Design the cover for the power connection on a servo motor's housing, 20,000 a year. It stands on a flat aluminium face and may rise 20 mm above it. Taking the middle of its front edge as datum, M3 threads lie 12.2 mm back and 14.3 mm to each side, and three 1.8 mm wires rise from a slot centred 23 mm back, whose rubber bush has a rim 16 mm wide and 9 mm from front to back. A fourth comes from an earth screw beside the slot, 24 mm back and 11.5 mm to one side. The housing ends 29 mm back; behind a joint filled with sealant, the face goes on as the cast rear bracket, which falls away at 1.5°. The wires leave forward in a 6.4 mm lead, 5.5 mm above the metal. The lead carries a rubber grommet whose neck is 8.8 mm wide and 1.6 mm long, with a block behind it 14 mm wide and 9.8 mm high. A 1.5 mm gasket under the foot must be squeezed to 1.2 mm and no further. The cover has to come off without unthreading the lead, resist fire and take hose water at 105 °C.

The grommet settles most of it. Its neck wants a wall of 1.6 mm, which is also a good thickness for moulding, so I use it all round. Its block fits under the roof when the cap is 11.6 mm high. The outlet is an arch open at the foot, 8.4 mm wide, so the cap slides down over the grommet and squeezes the neck by 0.2 mm on each side.

Glass-filled PBT of grade V0 stands the heat and resists fire. The footprint is 32 x 35 mm, which takes in the slot, the earth screw and both threads. The screws sit in notches from outside, on a floor of 2.4 mm, so their holes stay outside the room for the wires. Under each notch a foot of 7 x 4.6 mm reaches down 1.2 mm to the metal and stops the squeeze. The bush's rim pushes the rear wall past the joint, onto the bracket. At the rear edge, 3 mm behind the joint, the metal lies 0.08 mm lower, so the gasket closes only to 1.28 mm there, which is still a squeeze of 15%. Above a low skirt the rear and sides slope inward, and the front has 1.5° of draft.

CAD program (build123d, mm):

```python
"""Power cap."""

from math import cos, radians, sin, tan
from build123d import *

CAP_L = 32
CAP_W = 35
CAP_H = 11.6
CAP_SKIRT = 4.4
CAP_TOP_L, CAP_TOP_W, CAP_WALL, CAP_DRAFT = 23.5, 30, 1.6, 1.5
CAP_SCREW_X, CAP_SCREW_Y, CAP_NOTCH_W, CAP_FOOT = 12.2, 14.3, 6.4, 2.4
CAP_CLEAR = 3.4
CAP_CORNER_R = 0.6
CAP_GASKET_FITTED = 1.2
CAP_STOP = (7, 4.6)  # feet round the screws, which pass the gasket and seat on metal
OUTLET_W, OUTLET_H, OUTLET_DRAFT = 8.4, 4.3, 2
DOWN = (Align.CENTER, Align.CENTER, Align.MAX)


def polar(radius, angle):
    return radius * cos(radians(angle)), radius * sin(radians(angle))


def lean(height, angle):
    return height * tan(radians(angle))


def arch(width, plane):
    """An outlet's outline, which stands on the plane's x axis."""
    x, y = polar(width / 2, OUTLET_DRAFT)
    foot = x + lean(OUTLET_H + y, OUTLET_DRAFT)
    with BuildSketch() as outline:
        with BuildLine():
            crown = ThreePointArc((x, OUTLET_H + y), (0, OUTLET_H + width / 2), (-x, OUTLET_H + y))
            Polyline(crown @ 1, (-foot, 0), (foot, 0), crown @ 0)
        make_face()
    return plane * outline.sketch


def cap_form(inset):
    """The cap's outside, or the room in it; x runs rearward from its front face, z up from its foot."""
    skirt, ease = lean(CAP_SKIRT, CAP_DRAFT), inset * 0.4
    levels = [(0, CAP_L - inset, CAP_W - 2 * inset), (CAP_SKIRT - ease, CAP_L - inset - skirt, CAP_W - 2 * (inset + skirt)), (CAP_H - inset, CAP_TOP_L - ease, CAP_TOP_W - 1.5 * inset)]
    with BuildPart() as form:
        for z, rear, width in levels:
            front = inset + lean(z, CAP_DRAFT)
            with BuildSketch(Plane.XY.offset(z)):
                with Locations((front, 0)):
                    RectangleRounded(rear - front, width, CAP_CORNER_R, align=(Align.MIN, Align.CENTER))
        loft(ruled=True)
        # notches for the two screws
        with BuildSketch(Plane.XY.offset(0 if inset else CAP_FOOT)):
            with Locations(*[(CAP_SCREW_X, side * (CAP_SCREW_Y + CAP_NOTCH_W / 2)) for side in (-1, 1)]):
                SlotCenterToCenter(CAP_NOTCH_W, CAP_NOTCH_W + 2 * inset, rotation=90)
        extrude(amount=CAP_H, taper=-1, mode=Mode.SUBTRACT)
    return form.part


CAP_SCREWS = [(CAP_SCREW_X, side * CAP_SCREW_Y) for side in (-1, 1)]
POWER_OUTLET_PLANE = Plane.YZ.offset(CAP_WALL + 1)

with BuildPart() as cap:
    add(cap_form(0))
    add(cap_form(CAP_WALL), mode=Mode.SUBTRACT)
    with BuildSketch():
        with Locations(*CAP_SCREWS):
            SlotOverall(*CAP_STOP)
    extrude(amount=-CAP_GASKET_FITTED, taper=CAP_DRAFT)
    with Locations(*[(x, y, CAP_FOOT) for x, y in CAP_SCREWS]):
        Cone(CAP_CLEAR / 2 - 0.05, CAP_CLEAR / 2 + 0.05, CAP_FOOT + CAP_GASKET_FITTED, align=DOWN, mode=Mode.SUBTRACT)
    extrude(arch(OUTLET_W, POWER_OUTLET_PLANE), amount=CAP_WALL + 2, dir=(-1, 0, 0), mode=Mode.SUBTRACT)

result = cap.part
```
